- Caps the cut end of a live cockroach's antenna, and gives glue something firm to hold there, so that a tug on the electrode doesn't reach the implant.
- Datum: centre of the open mouth, with the axis running into the part.
- The antenna is 0.7 mm thick and enters 1.8 mm.
- A 0.18 mm wire, implanted beforehand, leaves the antenna's cut end on the axis and slants out to 1.25 mm off it at 3.3 mm from the mouth. The part has to slide on past this wire.
- Thin glue fills the inside. Hot melt then surrounds most of the outside.
- Room: 7 mm along the axis, 3 mm across.
- Forty a year.

The wire is already in place, so a plain tube can't go on. The sleeve needs a slot that is open at the mouth, with a blind end to close off the cut antenna. A slanted slot in a part this small suits resin printing, and forty a year justify no tool. It is printed mouth upward, so no support marks the bore.

The bore is 0.9 mm, which leaves 0.1 mm of glue round the antenna. It is 2.4 mm deep, 0.6 mm beyond the antenna's end, and its mouth is flared to 1.3 mm to find the antenna.

The slot is 0.44 mm wide for the 0.18 mm wire. Its end slopes with the wire, from 2.2 mm deep at the axis to 3.4 mm at the surface, so the wire isn't bent over an edge.

The outside is 2.1 mm across, which makes the wall 0.6 mm. The length is 5.55 mm; beyond the bore it is solid but for the slot's end, and gives the hot melt more length to grip. The closed end is rounded to 0.3 mm.

CAD program (build123d, mm):

```python
"""Antenna sleeve. A blind cap for the antenna's cut end, slotted from its mouth for the wire."""

from build123d import *

SLEEVE_D, SLEEVE_FROM, SLEEVE_TO = 2.1, (-21.9, 3.8, 12.35), (-16.6, 3.8, 14.0)
SLEEVE_BORE = 0.9
SLEEVE_DEPTH = 2.4
SLEEVE_LEAD = 0.2
SLOT_W = 0.44
SLOT_L = 3.4
ON_FLOOR = (Align.CENTER, Align.CENTER, Align.MIN)


def sleeve_rod():
    with BuildPart() as part:
        Cylinder(SLEEVE_D / 2, (Vector(SLEEVE_TO) - Vector(SLEEVE_FROM)).length, align=ON_FLOOR)
        fillet(part.edges().sort_by(Axis.Z)[-1], 0.3)
    return part.part


with BuildPart() as part:
    add(sleeve_rod())
    with Locations(Rot(180, 0, 0)):
        CounterSinkHole(SLEEVE_BORE / 2, SLEEVE_BORE / 2 + SLEEVE_LEAD, SLEEVE_DEPTH, 90)
    with BuildSketch(Plane.XZ):
        Polygon((0, 0), (SLEEVE_D / 2, 0), (SLEEVE_D / 2, SLOT_L), (0, SLEEVE_DEPTH - SLEEVE_LEAD), align=None)
    extrude(amount=SLOT_W / 2, both=True, mode=Mode.SUBTRACT)

result = part.part
```
